This housing holds a servo motor's steel stator core (155.25 ±0.06 mm outside, 100 mm long, starting 32 mm behind the front joint face) against 71.1 N m at up to 100 °C, and sheds about 235 W of winding heat without a fan. The end pieces stand 155 mm apart and enter by 8 mm, the front one in a 153 mm bore and the rear one in a 155 mm bore; each has four M8 screws on a 184 mm circle, the first 30° above horizontal on the right seen from behind, and a 4 mm dowel 83 mm below the axis. On top, 87.5 mm above the axis, a 47 mm square terminal box is centred 120.5 mm back on M3 screws in a 34.9 mm square, and covers an M4 earth screw, a 6 mm pin, 12 mm right of centre seen from behind, that clocks the core, and the 3.4 mm leads rising behind it; the housing itself stays within 180 mm square, 4,000 a year.

The section is the same from end to end, so I extrude it in 6063, saw it a millimetre over and face both ends to 155, square to the bore. The fins then need no machining, and the screw ports only tapping.

- **Grip:** the bore is 155, so the core has 0.25 of interference. Aluminium outgrows steel by 0.0018 per kelvin, which leaves 0.11 at 100 °C. The smallest core leaves 0.05, so the bore must be held to H6, +0.025: the last 0.02 still holds over 300 N m, where an H7 bore could leave next to nothing. The pin only clocks the core.
- **Bore:** extruded at 151, then turned to 153 in front and 155 behind. The step at 32 is the core's stop.
- **Cooling:** fifteen fins a side, 2.2 thick at 7.6 pitch, reach 178 across. The gaps are shallow where a screw port runs behind them. The frame alone misses the 235 W: its 0.17 m² of surface, at about 10 W/m²K and 60 K over 40 °C air, sheds about 100 W. The whole would take 0.39 m², which fins within 180 square can't give while the corners stay clear for the front end piece's mounting bolts, so the other 135 W goes forward through the front end piece. I ask the designer of its mount for metal that takes 135 W with its face at 75 °C or less: an aluminium plate 500 square and 20 thick, painted except at the joint, has 0.5 m², which at 10 W/m²K and a mean 30 K over the air sheds 150 W; left bare, it would shed only about half of that. From the core's middle to the front face the frame loses 135 × 0.082 / (200 × 0.0071) = 8 K; an aluminium end piece and its two joints, bare metal at 3,000 W/m²K, lose about 13 K more. That puts the core at about 96 °C, within its 100. Without such a mount, the winding heat has to stay under 100 W, which is 65% of rated current.
- **Screws:** the ports come out at M8 core size and are tapped 24 deep at each end.
- **Leads:** a 24 × 28 window reaches 8.5 past the core's end. Its corners have a 5 radius.

The part in build123d (millimetres):

```python
"""Frame.

Z runs rearward from the front joint face, Y is up and X is the far side, on the right seen from behind.
The stations in WINDOW_AT, EARTH_AT, PIN_AT, BOX_AT and STACK_AT count from FLANGE_T (18) in front of that face.
"""

import math
from functools import cache
from build123d import *

COARSE_PITCH = {3: 0.5, 4: 0.7, 5: 0.8, 6: 1.0, 8: 1.25}
FLANGE_T = 18
TIE_CIRCLE = 184
TIE_ANGLE = 30
TIE_THREAD = 24
DOWEL_AT, DOWEL_D, DOWEL_L = (0, -83), 4, 10
FRAME_L, FRAME_HALF, FRAME_ROOT_R, FRAME_SHOULDER_R = 155, 89, 85, 87
FRAME_TOP, RIB_IN, RIB_OUT = 87.5, 31, 56
FIN_COUNT, FIN_PITCH, FIN_T, FIN_SHALLOW = 15, 7.6, 2.2, 2.5
FIN_HALF = ((FIN_COUNT - 1) * FIN_PITCH + FIN_T) / 2
SERRATION_PITCH, SERRATION_DEPTH = 2.5, 0.35
FRONT_BORE, EXTRUDED_BORE = 153, 151
WINDOW_AT, WINDOW_L, WINDOW_W, WINDOW_CORNER = 146.5, 24, 28, 5
EARTH_AT = (123, -8)
EARTH_THREAD = 7.6
PIN_AT = (126, 12)
PIN_D = 6
PIN_TIP = 75
BOX_AT = 138.5
BOX_THREAD = 6.6
POWER_SHELL = dict(flange=44.5, holes=34.9, thread=38.1, bore=33.3, height=23, back=34)
STACK_AT = 50
STATOR_D = 155


def polar(r, angle):
    return r * math.cos(math.radians(angle)), r * math.sin(math.radians(angle))


def circle_of(d, count, start=0):
    return [polar(d / 2, start + k * 360 / count) for k in range(count)]


def square_of(side, x=0, y=0):
    return [(x + i * side / 2, y + j * side / 2) for i, j in ((1, 1), (-1, 1), (-1, -1), (1, -1))]


def half_section(points):
    with BuildSketch(Plane.XZ) as section:
        Polygon(*points, align=None)
    return section.sketch


def rod(d, z0, z1, mode=Mode.SUBTRACT):
    """A cylinder from z0 to z1 at each current location; a hole unless told otherwise."""
    with Locations((0, 0, (z0 + z1) / 2)):
        Cylinder(d / 2, abs(z1 - z0), mode=mode)


def tap_drill_depth(d, depth):
    return depth + math.copysign(2 * COARSE_PITCH[d], depth)


def tapped(d, face, depth):
    """A blind metric thread from z = face, with its tap drill two pitches deeper."""
    rod(d, face, face + depth)
    rod(round(d - COARSE_PITCH[d] + 0.01, 1), face, face + tap_drill_depth(d, depth))


def top_plane(height, z=0, x=0):
    """A plane that faces up; its x runs along the axis and its y to the far side."""
    return Plane(origin=(x, height, z), x_dir=(0, 0, 1), z_dir=(0, 1, 0))


def corners(sketch, keep):
    return [v for v in sketch.vertices() if keep(v.X, v.Y)]


def cross_outline(grow=0):
    """The envelope of the frame: fin banks, ribs and the round shoulders between them."""
    with BuildSketch() as outline:
        Circle(FRAME_SHOULDER_R + grow)
        Rectangle(2 * (FRAME_HALF + grow), 2 * (FIN_HALF + grow))
        Rectangle(2 * (RIB_OUT + grow), 2 * (FRAME_HALF + grow))
    return outline.sketch


@cache
def frame_section():
    gap = FIN_PITCH - FIN_T
    with BuildSketch() as section:
        add(cross_outline())
        with GridLocations(0, 2 * (FRAME_TOP + 5), 1, 2):
            RectangleRounded(2 * RIB_IN, 10, 0.7, mode=Mode.SUBTRACT)
        for side in (1, -1):
            for k in range(FIN_COUNT - 1):
                y = (k - (FIN_COUNT - 2) / 2) * FIN_PITCH
                at_screw = side * y > polar(TIE_CIRCLE / 2, TIE_ANGLE)[1] - FIN_PITCH
                root = FRAME_HALF - FIN_SHALLOW - 0.4 if at_screw else math.sqrt(FRAME_ROOT_R ** 2 - y ** 2)
                with Locations((side * (root + 15), y)):
                    RectangleRounded(30, gap, 1.5 if at_screw else 2.5, mode=Mode.SUBTRACT)
        fillet(corners(section, lambda x, y: max(abs(x), abs(y)) > FRAME_HALF - 0.01), 0.6)
        for i, j in square_of(2):  # fine lengthwise serrations on ribs, shoulders and outer fins
            with Locations(*[(i * (RIB_OUT - SERRATION_PITCH * k), j * FRAME_HALF) for k in range(1, 7)], *[(i * (FRAME_HALF - SERRATION_PITCH * k), j * FIN_HALF) for k in range(1, 8)],
                           *[(i * RIB_OUT, j * (FRAME_HALF - SERRATION_PITCH * k)) for k in range(1, 9)]):
                RegularPolygon(SERRATION_DEPTH, 4, mode=Mode.SUBTRACT)
        shoulder = (math.asin(FIN_HALF / FRAME_SHOULDER_R) + math.acos(RIB_OUT / FRAME_SHOULDER_R)) / 2
        for angle in (math.degrees(way * (shoulder + (k - 2.5) * SERRATION_PITCH / FRAME_SHOULDER_R)) for way in (1, -1) for k in range(6)):
            with PolarLocations(FRAME_SHOULDER_R, 2, angle):
                RegularPolygon(SERRATION_DEPTH, 4, mode=Mode.SUBTRACT)
        with Locations(*circle_of(TIE_CIRCLE, 4, TIE_ANGLE)):
            Circle(3.4, mode=Mode.SUBTRACT)  # screw ports at the core size of M8
        Circle(EXTRUDED_BORE / 2, mode=Mode.SUBTRACT)
    return section.sketch


FRAME_BORE = [(STATOR_D / 2 + 0.8, FRAME_L), (STATOR_D / 2, FRAME_L - 2), (STATOR_D / 2, STACK_AT - FLANGE_T), (FRONT_BORE / 2, STACK_AT - FLANGE_T),
              (FRONT_BORE / 2, 2), (FRONT_BORE / 2 + 0.8, 0)]

with BuildPart() as frame:
    extrude(frame_section(), FRAME_L)
    revolve(half_section([(0, FRAME_L), *FRAME_BORE, (0, 0)]), Axis.Z, mode=Mode.SUBTRACT)
    with Locations(*circle_of(TIE_CIRCLE, 4, TIE_ANGLE)):
        rod(8, 0, TIE_THREAD)
        rod(8, FRAME_L - TIE_THREAD, FRAME_L)
    with Locations(DOWEL_AT):
        rod(DOWEL_D, 0, DOWEL_L / 2)
        rod(DOWEL_D, FRAME_L - DOWEL_L / 2, FRAME_L)
    with BuildSketch(top_plane(FRAME_TOP, WINDOW_AT - FLANGE_T)):
        RectangleRounded(WINDOW_L, WINDOW_W, WINDOW_CORNER)
    extrude(amount=-15, mode=Mode.SUBTRACT)
    with Locations(top_plane(FRAME_TOP, -FLANGE_T)):
        with Locations(*square_of(POWER_SHELL["holes"], BOX_AT)):
            tapped(3, 0, -BOX_THREAD)
        with Locations(EARTH_AT):
            tapped(4, 0, -EARTH_THREAD)
        with Locations(PIN_AT):
            rod(PIN_D, PIN_TIP - FRAME_TOP, 0)

result = frame.part
```
